The barrel is the body of an electric cylinder: it joins the two end covers, guides the piston and carries the switches. We make 500 a year, with no money for a die of our own.

Heights from the rear end:
- The covers' faces lie 189 mm apart. Each has a 53 mm spigot, 8 mm long, with an O-ring.
- M6 screws on a 46.5 mm square enter 12 mm at the rear and 15.5 mm at the front.
- The piston's guide bands need a 50 mm bore.
- A guide key inside, on the side away from the motor, is held by countersunk M4 screws at 40, 80, 120 and 160 mm.
- Breather, M10 x 1, at 138 mm on the motor's side.
- Grease port, M10 x 1 with a 15 mm washer, at 34 mm on a neighbouring side.
- Magnetic switches, 5 mm wide and 4.6 mm high, drop in from the two sides beside the motor's.
- Thrust 4.5 kN both ways; 8 N m on the key.

Bore, screw pattern and switches all match the profile tube sold for air cylinders, so I saw the barrel from that, in 6063-T6, 63 mm square. Its corner channels are already at the core size of M6 and are tapped 18 mm deep. At 4.5 kN each screw takes 1,125 N.

Each end is clocked from the bore, then faced, bored to 53 mm and tapped in one set-up, so the covers line up with the piston. The sockets are 8.5 mm deep, so a cover seats on its face and not on its spigot.

The T-slots are 5.2 mm wide and 4.8 mm deep. The grease port sits midway between two of them, where 15.2 mm of flat just takes its washer. The price of stock tube is a thin wall, about 1.2 mm, between slots and end sockets. The thrust goes through the corners, so I accept it.

The model, in FreeCAD:

```python
"""Barrel."""

import FreeCAD as App
import Part
from FreeCAD import Vector
import math

EDGE = 0.5
PITCH = {4: 0.7, 5: 0.8, 6: 1, 10: 1.5}
CLEAR = {4: 4.5, 5: 5.5, 6: 6.6}
COUNTERSINK = 9  # for ISO 10642 M4
THRUST_BEARING = (15, 42, 13)  # 7302 B
HOUSING_H = 50
LID_T = 8
FRAME = 63
BARREL_L = 189
TIE_PITCH, LOBE_D = 46.5, 16
VALLEY, VALLEY_AT = 28.5, 17.5  # beside each lobe: from the axis, and across the face
SIDE_FLAT, FRONT_FLAT = 31, 26  # widths of the slotted and of the plain faces
SLOT_PITCH, SLOT_MOUTH = 21, 5.2  # standard T-slots: a magnetic switch 5 wide and 4.6 high drops in from the side
SLOT_W, SLOT_LIP, SLOT_DEPTH = 6.5, 1.3, 4.8  # the switch's cam turns under the lips
PROFILE_R = 0.5
BORE = 50
SPIGOT_D = 53
SOCKET_DEPTH = 8.5
TIE_DEPTH = 18
PORT_Z = 138
PORT_D = 10
KEY_MID, KEY_SCREWS, KEY_SCREW_PITCH, KEY_SINK = 100, 4, 40, 0.5
BLOCK_H = 30
THRUST_SEAT = 1
STEP_T = 4
THRUST_TOP = THRUST_SEAT + 2 * THRUST_BEARING[2]
BUFFER_T = 5
NUT_L = 36
GREASE_Z = -8
DECK_Z = LID_T + HOUSING_H
BARREL_Z = DECK_Z + BLOCK_H
SCREW_Z = DECK_Z + THRUST_TOP
NUT_Z = SCREW_Z + STEP_T + BUFFER_T
PISTON_Z = NUT_Z + NUT_L
GREASE_PORT_Z = PISTON_Z + GREASE_Z - BARREL_Z  # on the barrel: the nipple lies behind it with the rod drawn in


def on_grid(across, along, nx=2, ny=2, y=0):
    return [((i - (nx - 1) / 2) * across, y + (j - (ny - 1) / 2) * along) for i in range(nx) for j in range(ny)]


BARREL_HOLES = on_grid(TIE_PITCH, TIE_PITCH)
KEY_HOLES = [along for _, along in on_grid(0, KEY_SCREW_PITCH, 1, KEY_SCREWS)]


def slot_box(x, y, width, height):
    return Part.makeBox(width, height, BARREL_L, Vector(x - width / 2, y - height / 2, 0))


def countersunk(radius, sink_radius, depth, point, direction):
    """A hole with a 90 degree countersink, from its mouth inwards."""
    hole = Part.makeCylinder(radius, depth, point, direction)
    return hole.fuse(Part.makeCone(sink_radius, 0, sink_radius, point, direction))


def barrel_profile():
    corner = [
        (FRAME / 2, SIDE_FLAT / 2),
        (VALLEY, VALLEY_AT),
        (TIE_PITCH / 2, TIE_PITCH / 2),
        (VALLEY_AT, VALLEY),
        (FRONT_FLAT / 2, FRAME / 2),
    ]
    half = corner + [(-x, y) for x, y in reversed(corner)]
    outline = half + [(-x, -y) for x, y in half]
    points = [Vector(x, y, 0) for x, y in outline]
    body = Part.Face(Part.makePolygon(points + points[:1])).extrude(Vector(0, 0, BARREL_L))

    lobes = []
    for x, y in BARREL_HOLES:
        lobe = Part.makeCylinder(LOBE_D / 2, BARREL_L, Vector(x, y, 0))
        lobe.rotate(Vector(x, y, 0), Vector(0, 0, 1), math.degrees(math.atan2(-y, -x)))  # seam inside the body
        lobes.append(lobe)
    body = body.multiFuse(lobes).removeSplitter()

    for x, y in on_grid(FRAME - SLOT_LIP, SLOT_PITCH):  # switch slots
        body = body.cut(slot_box(x, y, SLOT_LIP, SLOT_MOUTH))
    for x, y in on_grid(FRAME - SLOT_LIP - SLOT_DEPTH, SLOT_PITCH):
        body = body.cut(slot_box(x, y, SLOT_DEPTH - SLOT_LIP, SLOT_W))

    edges = [
        e
        for e in body.Edges
        if abs(e.Length - BARREL_L) < 1e-4
        and min(abs(e.CenterOfMass.x), abs(e.CenterOfMass.y)) < VALLEY_AT + 0.1
    ]
    body = body.makeFillet(PROFILE_R * 0.6, edges)

    body = body.cut(Part.makeCylinder(BORE / 2, BARREL_L))
    for x, y in BARREL_HOLES:  # screw channels, at the core size of M6
        body = body.cut(Part.makeCylinder((6 - PITCH[6]) / 2, BARREL_L, Vector(x, y, 0)))
    return body


barrel = barrel_profile()
for z, inwards in ((0, Vector(0, 0, 1)), (BARREL_L, Vector(0, 0, -1))):
    barrel = barrel.cut(countersunk(SPIGOT_D / 2, SPIGOT_D / 2 + EDGE, SOCKET_DEPTH, Vector(0, 0, z), inwards))
    for x, y in BARREL_HOLES:
        barrel = barrel.cut(Part.makeCylinder(6 / 2, TIE_DEPTH, Vector(x, y, z), inwards))
barrel = barrel.cut(Part.makeCylinder(PORT_D / 2, FRAME / 4, Vector(0, -FRAME / 2, PORT_Z), Vector(0, 1, 0)))
# grease port, in a side that the motor leaves free
barrel = barrel.cut(Part.makeCylinder(PORT_D / 2, FRAME / 4, Vector(-FRAME / 2, 0, GREASE_PORT_Z), Vector(1, 0, 0)))
for z in KEY_HOLES:
    mouth = Vector(0, FRAME / 2, KEY_MID + z)
    barrel = barrel.cut(countersunk(CLEAR[4] / 2, COUNTERSINK / 2 + KEY_SINK, FRAME / 4, mouth, Vector(0, -1, 0)))

result = barrel
Part.show(result)
```
